The hollow lifting fork of a driverless truck needs its tip closed, with a sensor looking ahead through it. The truck may push the tip against an obstacle.

1. Measure x from the fork's heel and z from its top face; y = 0 is its centre.
2. The steel top plate is 8 mm thick, ends at x = 1,200 mm and is 104 mm wide there, with its two corners rounded to 3 mm.
3. Two steel side plates, 10 mm thick, end at x = 1,192 mm. Their outer faces are 104 mm apart and their lower edges are at z = −40 mm.
4. The sensor is an M12 × 1 barrel, 46 mm long, on y = 0 and z = −24 mm. Its face is flush with the tip, and a locknut goes behind.
5. Withstand 2.2 kN pushed against the middle.
6. Nothing may hang below z = −45 mm. Make 400 a year.

The nose closes the end, takes a knock and serves as the sensor's mount. A piece of S355 flat bar does all three, welds to the fork's plates and needs only sawing, drilling, tapping and two edges ground round.

It is 8 mm thick, filling the step between the ends of the sides and the top. The M12 × 1 thread therefore has eight turns, and the locknut fixes the sensor flush.

The bar is 32 mm high, from the top plate's underside to the sides' lower edges, and about 102 mm wide, so its ends stay 1 mm inside the top's edges. Square front corners would still stand 0.6 mm out past the top's rounded ones, so the bar's two upright front edges are ground to a radius of 2 mm before it is welded. For the 2.2 kN push I ignore the weld along the top and treat it as a strip held 104 mm apart. At the sensor hole 20 mm of height remains: 2,200 × 104/4 ÷ (20 × 8²/6) = 268 MPa. That is below S355's yield, and the top weld lowers it further.

CAD program (OpenSCAD, mm):

```openscad
// Fork nose.

$fn = 96;

fork_l = 1200;
fork_w = 168;
fork_t = 8;
fork_taper_l = 150;
fork_taper = 12;
fork_tip_h = 40;
fork_nose_r = 2;  // keeps the front corners inside the top plate's rounded ones
load_sensor_d = 12;

fork_tip_y = fork_w / 2 - fork_taper_l * tan(fork_taper);

eps = 0.01;

module nose_profile() {
    y = fork_tip_y - 1;
    hull() {
        translate([fork_l - fork_t, -y])
            square([fork_t - fork_nose_r, 2 * y]);
        for (side = [-1, 1])
            translate([fork_l - fork_nose_r, side * (y - fork_nose_r)])
                circle(fork_nose_r);
    }
}

module fork_nose() {
    difference() {
        translate([0, 0, -fork_tip_h])
            linear_extrude(fork_tip_h - fork_t)
                nose_profile();
        translate([fork_l + eps, 0, -(fork_t + fork_tip_h) / 2])
            rotate([0, -90, 0])
                cylinder(d = load_sensor_d, h = fork_t + 2 * eps);
    }
}

fork_nose();
```
